- Job: floor of a 130 mg wheeled robot; it sets the chassis's working parts in their places.
- Datum: the top face, on the centre line under the rear axle. Front is −x.
- Two axle bearings at x = 0, y = ±2.05, and a coil stand at x = −9.15, y = 0. Each has a tenon 0.8 × 0.05 mm, long side along x.
- A guide plate at x = −7.6 with the same tenon, long side across.
- The bearings' glued feet reach x = ±1.7 and y = ±2.5.
- A front axle sleeve, 0.6 mm across and 6.45 mm long, lies across the top face at x = −11.45 and must be held square.
- A circuit board, 5 mm wide, lies from x = −7.4 to −1.9.
- The rear wheels' inner faces are 6.9 mm apart.
- Loads: the robot's weight, 1.28 mN, and 2.5 mN up and down at the coil, 20 times a second.
- Dry indoor use; 10 a year.

Position matters more here than strength, so one laser cut in 0.05 mm aluminium foil makes every locating feature. The plate is 14.9 × 5 mm, which holds the bearings' feet and the board.

Four mortises, 0.84 × 0.08 mm with round ends, take the tenons. They leave about 0.01 mm at each end and 0.015 mm on each side, enough for glue.

The sleeve lies between two pairs of lugs folded up at the plate's edges, 0.62 mm apart. They stand 0.45 mm above the top face, past the sleeve's middle at 0.3 mm. With one pair at each edge, about 5 mm apart, they set the front axle square. Round reliefs beside each lug keep the fold from tearing the edge.

Between the axles, 11.45 mm apart, the coil's 2.5 mN bends the foil by Fa²b²/3EIL = 0.009 mm, and the robot's weight by 0.011 mm at most. Ribs aren't needed.

CAD program (FreeCAD, mm):

```python
"""Base plate. One cut places the bearings, the coil and the guide by their mortises, and the front axle by its cradle.
z = 0 is the underside; the datum, the top face, lies at z = 0.05."""

import math

import FreeCAD as App
import Part
from FreeCAD import Vector

FOIL = 0.05  # aluminium: chassis, lever and wheels
KERF = 0.08  # the laser's finest focus, and so the narrowest slot
CORNER_R = KERF / 2  # inside corners of cut foil, and the reliefs beside tenons and folds
BEND_R = FOIL
GLUE_PLAY = 0.02  # across a glued seat
SLEEVE_D = 0.6
BASE_FRONT, BASE_REAR, BASE_W = -13.2, 1.7, 5.0
FRONT_AXLE_X = -11.45
CRADLE_W, CRADLE_H = 0.4, 0.5  # two lugs folded up at each edge set the front axle square
TENON_W = 0.8
MORTISE_LENGTH = TENON_W + CORNER_R  # its round ends leave the tenon 0.01 either way
SUPPORT_Y = 2.05  # the rear axle's two bearings, on either side
GUIDE_X = -7.6
COIL_X = -9.15  # the coil's magnet swings toward the guide plate as it rises, and needs room there


def beside(x, y, width):
    """Where the two reliefs lie at the root of a tenon or a fold."""
    return [(x + side * (width / 2 + CORNER_R), y) for side in (-1, 1)]


def fold(x, y, side, width, height):
    """A strip of foil that leaves an edge at y toward that side, and is folded up square."""
    def point(out, z):
        return Vector(x - width / 2, y + side * out, z)

    outer_r = BEND_R + FOIL
    c = math.sqrt(0.5)
    profile = Part.Wire([
        Part.Arc(point(0, 0), point(outer_r * c, outer_r * (1 - c)), point(outer_r, outer_r)).toShape(),
        Part.LineSegment(point(outer_r, outer_r), point(outer_r, height)).toShape(),
        Part.LineSegment(point(outer_r, height), point(BEND_R, height)).toShape(),
        Part.LineSegment(point(BEND_R, height), point(BEND_R, outer_r)).toShape(),
        Part.Arc(point(BEND_R, outer_r), point(BEND_R * c, outer_r - BEND_R * c), point(0, FOIL)).toShape(),
        Part.LineSegment(point(0, FOIL), point(0, 0)).toShape(),
    ])
    return Part.Face(profile).extrude(Vector(width, 0, 0))


def cradle_folds():
    return [(FRONT_AXLE_X + end * (SLEEVE_D + GLUE_PLAY + CRADLE_W) / 2, side * BASE_W / 2, side, CRADLE_W, CRADLE_H) for side in (-1, 1) for end in (-1, 1)]


def mortise(x, y, angle=0):
    """A round-ended slot through the foil, along x unless turned."""
    r = KERF / 2
    a = MORTISE_LENGTH / 2 - r
    outline = Part.Wire([
        Part.LineSegment(Vector(-a, -r, 0), Vector(a, -r, 0)).toShape(),
        Part.Arc(Vector(a, -r, 0), Vector(a + r, 0, 0), Vector(a, r, 0)).toShape(),
        Part.LineSegment(Vector(a, r, 0), Vector(-a, r, 0)).toShape(),
        Part.Arc(Vector(-a, r, 0), Vector(-a - r, 0, 0), Vector(-a, -r, 0)).toShape(),
    ])
    slot = Part.Face(outline).extrude(Vector(0, 0, FOIL))
    slot.Placement = App.Placement(Vector(x, y, 0), App.Rotation(Vector(0, 0, 1), angle))
    return slot


lugs = [fold(*lug) for lug in cradle_folds()]

part = Part.makeBox(BASE_REAR - BASE_FRONT, BASE_W, FOIL, Vector(BASE_FRONT, -BASE_W / 2, 0))
cuts = [mortise(0, -SUPPORT_Y), mortise(0, SUPPORT_Y), mortise(COIL_X, 0), mortise(GUIDE_X, 0, 90)]
for x, y, *_ in cradle_folds():
    for place in beside(x, y, CRADLE_W):
        cuts.append(Part.makeCylinder(CORNER_R, FOIL, Vector(*place, 0)))
part = part.cut(cuts)

result = part.fuse(lugs).removeSplitter()
Part.show(result)
```
